All power electronics of a 48 V vehicle must lift out for service as one unit, through a 530 x 620 mm hatchway. This plate holds them and spreads the heat of driver and braking resistor. Sixty a year.

Datum: plate middle, X forward, Y left. It rests on four M6 posts at (-213, ±80) and (213, ±148).

Units, with screw spacing X x Y:

- M4: driver (130, 0), 110 x 178; control box (-125, 70), 134 x 152; main fuse (120, -128), 96 x 0; contactor (-55, -85), 0 x 56; converter (13, 98), 0 x 84; braking resistor (125, 122), 122 x 0; single clips (-135, -150), (-35, 150), (55, 150).
- M3: control fuse (-145, -85), 52 x 0; charge fuse (210, 70), 0 x 52; small resistor (-55, -138), 40 x 0; diode (-55, -33), 54 x 0.

Feet are 3 mm thick; screws are 8 mm long. The control box makes little heat.

Heat and threads both ask for a thick plate. An 8 mm screw through a 3 mm foot leaves 5 mm, so I make the plate 5 mm. That gives M4 seven turns and M3 ten, and no loose nuts are needed underneath, where nobody can reach once the unit is in.

Aluminium 5052 carries the heat away from driver and resistor sideways and weighs a third of steel. The blank is 450 x 320 mm, which takes every screw and passes the hatchway easily.

The outline is laser-cut. The 27 threaded holes are then drilled and tapped in a jig. The post holes are 7.5 mm for M6, so that four welded posts needn't stand exactly. A 10 mm cap head alone has too little seat on such a hole: fully tightened, with about 9 kN, it presses on 34 mm² with some 260 MPa, and 5052 yields at about 190. Each post screw therefore gets an M6 washer, 12 mm across and 1.6 mm thick, which brings this down to 130 MPa. An M6 x 14 screw still reaches 7.4 mm into its post.

Under the control box there is little heat to spread, so a window of 96 x 140 mm is cut out inside its screws. It saves about 0.18 kg.

The part in CadQuery (millimetres):

```python
"""Equipment plate. Spreads the heat of the driver and the braking resistor; tapped M3 and M4.

The places below are measured from the vehicle's origin, 365 mm ahead of the plate's middle. The solid itself is drawn about the plate's middle, with its underside at z = 0."""

import cadquery as cq

SIDES = (-1, 1)  # right, left
FORE = cq.Vector(1, 0, 0)
LEFT = cq.Vector(0, 1, 0)
post_hole = 7.5  # wide for M6: each post screw takes a washer, 12 across
tray_x, tray_size, tray_thick, tray_window = -365, (450, 320), 5, (96, 140)
tray_posts = ((-578, 80), (-152, 148))  # the rear posts stand closer together: with the plate out, the vehicle's drive gearboxes slide inboard off their shafts there
driver_at = (-235, 0)
driver_holes = (110, 178)
fuse_at, fuse_holes = (-245, -128), 96
control_fuse_at, charge_fuse_at, blade_fuse_holes = (-510, -85), (-155, 70), 52
contactor_at, contactor_holes = (-420, -85), 56
resistor_at, resistor_holes = (-420, -138), 40
diode_at, diode_holes = (-420, -33), 54
dump_at, dump_holes = (-240, 122), 122
converter_at, converter_holes = (-352, 98), 84
clip_places = ((-500, -150), (-400, 150), (-310, 150))
box_at = (-490, 70)
box_holes = (134, 152)


def grid(size):
    return [(i * size[0] / 2, j * size[1] / 2) for i in SIDES for j in SIDES]


def pair(middle, span, along=FORE):
    return [(middle[0] + s * span / 2 * along.x, middle[1] + s * span / 2 * along.y) for s in SIDES]


def around(middle, size):
    return [(middle[0] + x, middle[1] + y) for x, y in grid(size)]


tray_post_places = [(x, s * y) for x, y in tray_posts for s in SIDES]
m4_places = [*around(driver_at, driver_holes), *pair(fuse_at, fuse_holes), *pair(contactor_at, contactor_holes, LEFT), *pair(converter_at, converter_holes, LEFT),
             *pair(dump_at, dump_holes), *around(box_at, box_holes), *clip_places]
m3_places = [*pair(resistor_at, resistor_holes), *pair(diode_at, diode_holes), *pair(control_fuse_at, blade_fuse_holes), *pair(charge_fuse_at, blade_fuse_holes, LEFT)]

window = (
    cq.Workplane("XY")
    .box(*tray_window, tray_thick, centered=(True, True, False))
    .edges("|Z").fillet(8)
    .translate((box_at[0] - tray_x, box_at[1], 0))
)
plate = (
    cq.Workplane("XY")
    .box(*tray_size, tray_thick, centered=(True, True, False))
    .edges("|Z").fillet(8)
    .cut(window)
)
for places, d in ((tray_post_places, post_hole), (m4_places, 4), (m3_places, 3)):
    plate = (
        plate.faces(">Z").workplane(origin=(0, 0, tray_thick))
        .pushPoints([(x - tray_x, y) for x, y in places])
        .hole(d)
    )

result = plate
```
